The windings of a 1,650 VA transformer need something to be wound on, which then slides over the core. The core's centre leg is 64 x 66 mm. A 2 mm wedge is driven in along each of the two faces that lie 66 mm apart. The core window is 96 mm high.

At each end sits a flat cheek, 2 mm thick, fixed round the outside of this part; the windings need 90 mm between the cheeks. The first winding is 2.0 mm copper wire at 230 V, laid on under tension, and the core is earthed. The two windings weigh about 4 kg together. Every millimetre of wall is lost to copper, so keep it thin.

The coil runs at about 125 °C, and at 160 °C in an overload. It is dipped in varnish and baked. 100 a year.

The tube has to stay stiff under wire tension and insulate 230 V from the core at 160 °C. Glass cloth and resin do both. The tube is wound on a mandrel and cured, so a simple mandrel replaces a mould.

The eye is 65 x 70 mm. That leaves 0.5 mm on each side of the 64 mm leg, and exactly 2 mm for each wedge beside the 66 mm stack.

The wall is 1.5 mm. Inside corners have a 2 mm radius and outside corners 3.5 mm, so neither the cloth nor the first layer of wire turns over a sharp edge.

The height is 94 mm: 90 for the windings and 2 for each cheek, which seats flush with the tube's end. In the 96 mm window this leaves 1 mm at each end.

The part in OpenSCAD (millimetres):

```openscad
// Coil tube.

$fn = 96;

TONGUE = 64;
STACK = 66;
WEDGE_T = 2;
EYE_W = TONGUE + 1;
EYE_D = STACK + 2 * WEDGE_T;
EYE_R = 2;
COIL_H = 90;
CHEEK_T = 2;
TUBE_H = COIL_H + 2 * CHEEK_T;
TUBE = 1.5;

// The eye's rounded outline, grown by build on every side
module eye(build) {
    offset(r = EYE_R + build)
        square([EYE_W - 2 * EYE_R, EYE_D - 2 * EYE_R], center = true);
}

module coil_ring(inner, outer) {
    difference() {
        eye(outer);
        eye(inner);
    }
}

linear_extrude(height = TUBE_H, center = true)
    coil_ring(inner = 0, outer = TUBE);
```
